Subject: lower jaw of a toggle clamp, 20,000 a year. Positions are (x, z) in mm from its pivot on the frame; x runs rearwards, z up.

- Frame: a handle 15 wide between your sides, reaching down to z = -24. Pivot rivet: 6.05 barrel, 4.9 at its far end.
- Clamping face: a steel block 34 long and 21 wide, x = -75 to -41, fixed on top for good. Its underside passes 4 below the pivot and falls 1.5 degrees towards the tip. A cap's lips run beneath it, 18 apart.
- Operating lever: 10.6 wide, on an equal rivet at (15, -33), leaving rearwards and swinging 18 degrees.
- A 3 mm cross pin at (15, -20), pressed in, takes a spring and stops the jaw.

Loads: 1.96 kN down on the face at x = -58, and 3.1 kN at the lever's pivot, pointing forwards and 25 degrees down. Damp shops.

Two cheeks joined by a floor can straddle the handle and carry the bending, so this is a pressed channel in 2.5 mm C45. It is blanked, pressed and drilled in a jig after forming, so that the holes line up. The face is welded on with preheat, then both are hardened and plated.

The width follows the neighbours:

- 20.6 mm over the handle, which leaves 0.3 mm a side.
- 13 mm at the nose, so 2 mm welds fit between the cap's lips.
- 16.2 mm at the rear ears, which step in to hold the lever with the same play. The floor is notched 11.2 mm wide between them, so the lever can pass.

Just ahead of the pivot the channel is about 24 mm deep. There 1,960 N x 42.5 mm gives about 140 MPa.

Each rivet has a 6.2 mm hole in the near cheek and a 5 mm hole in the far one, so its shoulder stops against the far cheek.

The model, in CadQuery:

```python
"""Pivot jaw."""

import cadquery as cq
from math import radians, tan

A = (0, 0)
B = (15, -33)
A_HEIGHT = 63
SIDE_PLAY = 0.3
HOLE_D = 6.2
HOLES = (HOLE_D, 5)
RAIL_T = 10
PAD_TIP, PAD_L = -75, 34
PAD_T = 6
NOSE_W = 13
LOWER_FACE = 2
LOWER_TILT = 1.5
HANDLE_T = 2.5
HANDLE_W = RAIL_T + 2 * HANDLE_T
LINK_T = 5  # thickness of the toggle link, which the operating lever straddles
PIN_AT = (15, -20)
PIN_D = 3
JAW_T = 2.5
JAW_W, JAW_R = HANDLE_W + 2 * (SIDE_PLAY + JAW_T), 2.5 * JAW_T
JAW_FLARE, FLARE_R = (-42, -19), 20
JAW_FLOOR = [(-78.5, 5), (-66.5, -18.3, 16), (40, -46.3)]
JAW_OUTLINE = [(-80, -45), (-80, -4), (-40, -4, 3), (-15.5, -8, 3), (-9.6, 7.3, 2), (9.8, 8.3, 3), (22.5, -27, 8), (22.5, -39.2, 7), (9.5, -39.2, 4), (6.5, -34, 1), (2, -45)]
EAR_AT, EAR_R = (18, -36), 11.5
NOTCH_FROM, NOTCH_R = 6, 2  # the floor's notch between the ears
LEVER_T = 2.5
LEVER_W = LINK_T + 2 * (SIDE_PLAY + LEVER_T)
EAR_W = LEVER_W + 2 * (SIDE_PLAY + JAW_T)
THROUGH = 40  # long enough to cut through any piece


def outline(plane, corners):
    """The closed wire through the corners, each after the first rounded by its radius."""
    points = [cq.Vector(*c[:2]) for c in corners]
    wire = cq.Workplane(plane).moveTo(points[0].x, points[0].y)
    for k in range(1, len(points)):
        at = points[k]
        back, on = (points[k - 1] - at).normalized(), (points[(k + 1) % len(points)] - at).normalized()
        reach = sum(corners[k][2:]) / tan(back.getAngle(on) / 2)
        start, end = at + back * reach, at + on * reach
        wire = wire.lineTo(start.x, start.y)
        if reach:
            wire = wire.tangentArcPoint((end.x, end.y), relative=False)
    return wire.close()


def cross_hole(at, d):
    """The room of a hole from side to side."""
    return cq.Workplane("XZ").moveTo(*at).circle(d / 2).extrude(THROUGH / 2, both=True)


def jaw_form(inset):
    """The pivot jaw's outside, or with an inset its inside."""
    front, rear = JAW_FLOOR[0][0], JAW_FLOOR[-1][0]
    nose, wide = NOSE_W / 2 - inset, JAW_W / 2 - inset
    plan = [(front, nose), (JAW_FLARE[0], nose, FLARE_R + inset), (JAW_FLARE[1], wide, FLARE_R - inset), (rear, wide)]
    profile = outline("XZ", [*JAW_FLOOR, (rear, 20), (front, 20)])
    if inset:
        profile = profile.offset2D(-inset)
    form = (
        profile.extrude(JAW_W, both=True)
        .intersect(outline("XY", [(x, -y, *r) for x, y, *r in plan] + plan[::-1]).extrude(50, both=True))
        .faces().filter(lambda f: f.normalAt().z < -0.3)
        .edges().filter(lambda e: abs(e.Center().y) > 1)
        .fillet(JAW_R - inset)
    )
    ear_d = 2 * (EAR_R + inset * tan(radians(45 / 2)))
    for side in (1, -1):  # the ears step in to the lever's width
        plane = cq.Plane((EAR_AT[0], side * (EAR_W / 2 - inset), EAR_AT[1] - EAR_R), (1, 0, 0), (0, side, 0))
        form = form.cut(cq.Workplane(plane).slot2D(2 * EAR_R + ear_d, ear_d, 90).extrude(JAW_T, taper=-45))
    return form


# the seat of the jaw face
seat = (
    cq.Workplane("XY")
    .box(2 * PAD_L, THROUGH, 2 * PAD_T)
    .translate((PAD_TIP, 0, LOWER_FACE))
    .rotate((0, 0, 0), (0, 1, 0), -LOWER_TILT)
)

notch = (
    cq.Workplane("XY")
    .box(THROUGH, EAR_W - 2 * JAW_T, A_HEIGHT, centered=(False, True, False))
    .edges("|Z")
    .fillet(NOTCH_R)
    .translate((NOTCH_FROM, 0, -A_HEIGHT))
)

jaw = (
    jaw_form(0)
    .cut(jaw_form(JAW_T))
    .intersect(outline("XZ", JAW_OUTLINE).extrude(THROUGH / 2, both=True))
    .cut(seat)
    .cut(notch)
)

# shouldered rivets: the barrel's hole in the near cheek, the tenon's in the far one
for at in (A, B):
    jaw = jaw.cut(cq.Workplane("XZ").moveTo(*at).circle(HOLES[0] / 2).extrude(THROUGH))
    jaw = jaw.cut(cross_hole(at, HOLES[1]))
jaw = jaw.cut(cross_hole(PIN_AT, PIN_D))

result = jaw
```
